A laser scanner hangs head down at a corner of the robot, and its underside needs protection from feet and kerbs. The guard must not block the view to the sides.

Datum: the scanner's axis, x outward. The head is 94 mm across, and its lowest face is 2.3 mm above the underside of a steel mounting block. That block covers x = -104 to -54, y = -2 to 43, and has M6 threads at (-62, 20.5), (-95, 9) and (-95, 32).

A caster swivels about (-79, -37.5). Its fixed head, 44 mm in diameter, is level with your part, and its fork sweeps past 8.8 mm below the block. The top millimetre of the fork stays within 41 mm of the swivel's axis.

Assume someone lifts or stands with 250 N on the outer edge, 50 mm out. It must come off without disturbing the scanner. Two per robot, 1,000 a year.

Only 8.8 mm is free above the caster's fork, so the guard is one flat plate bolted under the block. I take 6.35 mm S235, which leaves 2.5 mm to the fork. It is laser cut with no bends, deburred and powder coated.

A 106 mm disc covers the head with 6 mm to spare all round and stays wholly below the view. A 56 mm wide tail joins it to the block. The tail runs from y = -10 to 46, off centre, and so passes the caster's fixed head by 5.5 mm.

250 N at the edge acts 112 mm from the front bolt: 28 N m. Across that bolt hole the plate is 49.4 mm wide, which gives 84 MPa. The tip moves about 0.4 mm, so a push from below does not close the 2.3 mm gap. Three 6.6 mm holes take the guard's own bolts, M6 with button heads. The heads hang 3.3 mm down, 0.8 mm lower than the fork's top, but the nearest starts 44 mm from the swivel's axis and so stays outside the fork's sweep.

The part in FreeCAD (millimetres):

```python
"""Scanner guard."""

import math

import FreeCAD as App
import Part
from FreeCAD import Vector

HEAVY = 6.35
CLEAR = {3: 3.4, 4: 4.5, 5: 5.5, 6: 6.6}
GUARD_R = 53
BRACKET_Y = 20.5
GUARD_BLOCK, GUARD_BLOCK_X = (50, 44.45, 14.287), -79  # flat bar 1 3/4 x 9/16 inch
GUARD_BOLTS, GUARD_TAIL_Y = [(-62, BRACKET_Y), (-95, 9), (-95, 32)], (-10, 46)

y0, y1 = GUARD_TAIL_Y
x0 = GUARD_BLOCK_X - GUARD_BLOCK[0] / 2  # tail under the mounting block
r = 8
k = r * (1 - math.sqrt(0.5))

# where the tail's long sides meet the disc
low = Vector(-math.sqrt(GUARD_R**2 - y0**2), y0, 0)
high = Vector(-math.sqrt(GUARD_R**2 - y1**2), y1, 0)

outline = Part.Wire([
    Part.Arc(low, Vector(GUARD_R, 0, 0), high).toShape(),
    Part.LineSegment(high, Vector(x0 + r, y1, 0)).toShape(),
    Part.Arc(Vector(x0 + r, y1, 0), Vector(x0 + k, y1 - k, 0), Vector(x0, y1 - r, 0)).toShape(),
    Part.LineSegment(Vector(x0, y1 - r, 0), Vector(x0, y0 + r, 0)).toShape(),
    Part.Arc(Vector(x0, y0 + r, 0), Vector(x0 + k, y0 + k, 0), Vector(x0 + r, y0, 0)).toShape(),
    Part.LineSegment(Vector(x0 + r, y0, 0), low).toShape(),
])
guard = Part.Face(outline).extrude(Vector(0, 0, HEAVY))

for x, y in GUARD_BOLTS:
    guard = guard.cut(Part.makeCylinder(CLEAR[6] / 2, HEAVY + 2, Vector(x, y, -1)))

result = guard
Part.show(result)
```
